A curtain rail hangs from its ceiling plates by M3 screws, and M3 screws also clamp its end fittings. Each screw needs a thread inside the rail.

- Upper channel: 15 mm wide and 3 mm high, under 1.2 mm lips with an 8 mm slot between them.
- Lower chamber: also 15 mm wide, over a 1.2 mm floor with a 7.4 mm slot.
- The part slides in from the rail's end or through a 16 x 14.5 mm window. It must not turn when the screw is driven, and must not keep the outer plate off the rail.
- Screws are M3 x 6. Hanging load up to 180 N; tightening the end clamps pulls with about 1,000 N.
- Dry rooms.
- Ten in each track, 500,000 a year.

At half a million a year this is a job for a progressive die: a 13 mm square of DC01, 2 mm thick, zinc plated.

The square measures about 17.6 mm over its rounded corners, so it jams in the 15 mm channel instead of turning. It overlaps each lip of the 8 mm slot by 2.5 mm.

Two millimetres is only four turns of M3, so the die draws a collar 1 mm high and taps through both, for six turns. The collar is 4 mm across: round a 2.8 mm hole for a forming tap it takes 6.4 mm³ of steel, which leaves room for a 1.9 mm pilot hole. The strip can't fill a collar 5 mm across: that takes 13.5 mm³, and the hole yields only 12.3 mm³ even without a pilot hole. At the ceiling plates the collar stands in the slot and stays 0.2 mm below the rail's face, so the outer plate still pulls down on the rail.

Under 1,000 N each side carries 500 N at the slot's edge. Across the hole this gives 500 x 2.7 / 6.7 = about 200 MPa if the collar is not counted. That is near the strip's yield, so the clamp's tightening torque has to be proved by test. The hanging load is less than a fifth of it.

The part in FreeCAD (millimetres):

```python
"""Slot nut."""

import FreeCAD as App
import Part
from FreeCAD import Vector

M3 = 3
NUT_W, NUT_T, NUT_R = 13, 2, 1
COLLAR_D, COLLAR_H = M3 + 1, 1  # drawn collars bring the threads to one diameter; the hole's steel can't fill one 5 across


def bore(shape, places, d, z0, z1):
    for x, y in places:
        shape = shape.cut(Part.makeCylinder(d / 2, z1 - z0, Vector(x, y, z0)))
    return shape


def tapped_collars(shape, places):
    for x, y in places:
        shape = shape.fuse(Part.makeCylinder(COLLAR_D / 2, COLLAR_H, Vector(x, y, NUT_T)))
    return bore(shape, places, M3, 0, NUT_T + COLLAR_H)


nut = Part.makeBox(NUT_W, NUT_W, NUT_T, Vector(-NUT_W / 2, -NUT_W / 2, 0))
corners = [e for e in nut.Edges if e.BoundBox.ZLength > NUT_T / 2]
nut = nut.makeFillet(NUT_R, corners)
nut = tapped_collars(nut, [(0, 0)]).removeSplitter()

result = nut
Part.show(result)
```
